This part is the floor and both sides of a benchtop flow cytometer of 13 kg; 600 a year. Positions in mm: x forward, y to the user's right, z above the bench.

Inner faces: floor z 18, sides y ±178.5; ends x -201 and 202. The lid rests on the sides at z 275 and bends down in front, inside radius 36, to x 207. The rear panel takes M4 screws at y ±164.5, z 95 and 225; the front panel M5 at x 187.5, z 201.

M4 screws from below hold walls, front panel and supply, x/y: -150/39, 10/39, 85/-3, 150/-3, 187.5/-120, 187.5/-50, -110/143, 20/143, -85/143, -5/143. M4 studs: -150/105, 130/-85, -90/-90, -1/5. M6 feet: ±168/±143, the right pair threaded into a wall. A rear peg at y -164.5, z 241 carries the bin. A fan, 1,800 mm² open, draws air through the floor around -30/95. Our tumbler can't take case panels.

Aluminium 5052-H32 sheet of 3.04 mm, laser-cut, folded into a U and powder-coated, makes floor and sides without a joint. The blank is brushed while flat, as it doesn't fit the tumbler; this breaks the exposed edges by 0.3 mm.

At the rear each side turns in by 26 mm, which puts metal with press-in nuts behind the panel's screws. The relief at each flange's foot ends at z 34. The floor's bend, 12.7 mm inside, ends at z 30.7, so the two bends don't meet.

The upper front corners are rounded to 35 mm. A square corner would lie 47.5 mm from the centre of the lid's bend and hit its inside radius of 36.

Twelve floor slots of 44 x 5 mm open about 2,600 mm², more than the fan's own passage. The left feet screw into press-in nuts in the floor. On the right, 6.6 mm holes let the screws through to the wall.

CAD program (FreeCAD, mm):

```python
"""Shell."""

import FreeCAD as App
import Part
from FreeCAD import Vector

UP = Vector(0, 0, 1)
FORE = Vector(1, 0, 0)
AFT = Vector(-1, 0, 0)
RIGHT = Vector(0, 1, 0)
LEFT = Vector(0, -1, 0)
CLINCH = {3: (4.2, 6.3, 1.5), 4: (5.4, 7.9, 2), 5: (6.4, 8.7, 2), 6: (8.7, 11, 4)}  # hole, body, height
THICK = 3.04
EDGE = 0.3  # the cut edges of shell and panels are broken on both faces
FRONT, REAR, SIDE, LOW, TOP = 202, -201, 181.5, 15, 275
FLOOR = LOW + THICK
BILGE_R, NOSE_R, LIP, LIP_Z = 12.7, 35, 26, 37
FEET = [(x, y) for x in (-168, 168) for y in (-143, 143)]
SIDE_SCREW_X, SIDE_SCREW_Z = 187.5, 201
SILL_SCREWS = [(SIDE_SCREW_X, -120), (SIDE_SCREW_X, -50)]
REAR_SCREWS = [(y, z) for y in (-164.5, 164.5) for z in (95, 225)]
FILTER_X = -90
FILTER_Y = -90
FLOOR_EARTHS = [(-150, 105), (130, -85)]
BIN_Z = 243
PEG = (-164.5, BIN_Z - 2.1)
FLOOR_SCREWS = [(-150, 39), (10, 39), (85, -3), (150, -3)]  # two for the splash wall, two for the bay
WALL_SCREWS = [(-110, 143), (20, 143)]
BRACKET_SCREWS = [(-85, 143), (-5, 143)]
WIRE_HOLE = (15, 46)
CLIP_X = 16
FLOOR_CLIP = (WIRE_HOLE[0] - CLIP_X, 5)


def bores(d, places, way=UP, deep=12):
    return [Part.makeCylinder(d / 2, 2 * deep, Vector(*p) - way * deep, way) for p in places]


def folded(outer, inner, r, run):
    """Sheet bent between an outer and an inner line, and extruded along run."""
    sheet = Part.Face(Part.makePolygon(outer + inner[::-1] + outer[:1])).extrude(run)
    for line, radius in ((inner, r), (outer, r + THICK)):
        middles = [p + run * 0.5 for p in line[1:-1]]
        bends = [e for e in sheet.Edges if any((e.CenterOfMass - m).Length < 0.001 for m in middles)]
        sheet = sheet.makeFillet(radius, bends)
    return sheet


def slot(x, y, length, width):
    """A slot through the floor, lengthwise in y."""
    r = width / 2
    h = length / 2 - r
    a, b = Vector(x + r, y - h, LOW), Vector(x + r, y + h, LOW)
    c, d = Vector(x - r, y + h, LOW), Vector(x - r, y - h, LOW)
    wire = Part.Wire([
        Part.LineSegment(a, b).toShape(),
        Part.Arc(b, Vector(x, y + h + r, LOW), c).toShape(),
        Part.LineSegment(c, d).toShape(),
        Part.Arc(d, Vector(x, y - h - r, LOW), a).toShape(),
    ])
    return Part.Face(wire).extrude(UP * THICK)


y = SIDE - THICK
shell = folded(
    [Vector(REAR, -SIDE, TOP), Vector(REAR, -SIDE, LOW), Vector(REAR, SIDE, LOW), Vector(REAR, SIDE, TOP)],
    [Vector(REAR, -y, TOP), Vector(REAR, -y, FLOOR), Vector(REAR, y, FLOOR), Vector(REAR, y, TOP)],
    BILGE_R,
    FORE * (FRONT - REAR),
)
noses = [e for e in shell.Edges if e.CenterOfMass.x > FRONT - 0.01 and e.CenterOfMass.z > TOP - 0.01]
shell = shell.makeFillet(NOSE_R, noses)

# both tops and noses, front and rear, but not the edges across the sheet or along the bends
rims = [e for e in shell.Edges if all(abs(e.Length - n) > 0.001 for n in (THICK, FRONT - REAR))]
shell = shell.makeChamfer(EDGE, rims)

# rear flanges, with a relief at each end
relief = Part.makeBox(
    2.5 * THICK + 1, THICK + 2, TOP - LIP_Z + 2 * THICK, Vector(REAR - 1, -SIDE - 1, LIP_Z - THICK)
)  # reaches past the bend
x = REAR + 2.5 * THICK
flange = folded(
    [Vector(x, -SIDE, LIP_Z), Vector(REAR, -SIDE, LIP_Z), Vector(REAR, LIP - SIDE, LIP_Z)],
    [Vector(x, -y, LIP_Z), Vector(REAR + THICK, -y, LIP_Z), Vector(REAR + THICK, LIP - SIDE, LIP_Z)],
    THICK,
    UP * (TOP - LIP_Z),
)
shell = shell.cut([relief, relief.mirror(Vector(0, 0, 0), RIGHT)])
shell = shell.fuse([flange, flange.mirror(Vector(0, 0, 0), RIGHT)]).removeSplitter()

# the flanges run out toward the floor
runout = [
    Vector(REAR, LIP - SIDE, LIP_Z + 45),
    Vector(REAR, 8 - SIDE, LIP_Z),
    Vector(REAR, SIDE - 8, LIP_Z),
    Vector(REAR, SIDE - LIP, LIP_Z + 45),
]
shell = shell.cut(Part.Face(Part.makePolygon(runout + runout[:1])).extrude(FORE * THICK))

holes = bores(CLINCH[4][0], [(REAR, y, z) for y, z in REAR_SCREWS], AFT)
holes += bores(5.5, [(SIDE_SCREW_X, y, SIDE_SCREW_Z) for y in (-SIDE, SIDE)], LEFT)
for x, y in FEET:  # the right feet screw into the deck wall
    holes += bores(CLINCH[6][0] if y < 0 else 6.6, [(x, y, LOW)])
holes += bores(4.5, [(x, y, LOW) for x, y in FLOOR_SCREWS + SILL_SCREWS + WALL_SCREWS + BRACKET_SCREWS])
holes += bores(4, [(x, y, LOW) for x, y in (*FLOOR_EARTHS, FLOOR_CLIP, (FILTER_X, FILTER_Y))])
holes += bores(CLINCH[3][0], [(REAR, *PEG)], AFT)
holes += [slot(-85 + 10 * i, 95, 44, 5) for i in range(12)]  # air comes in under the dry bay

result = shell.cut(holes).removeSplitter()
Part.show(result)
```
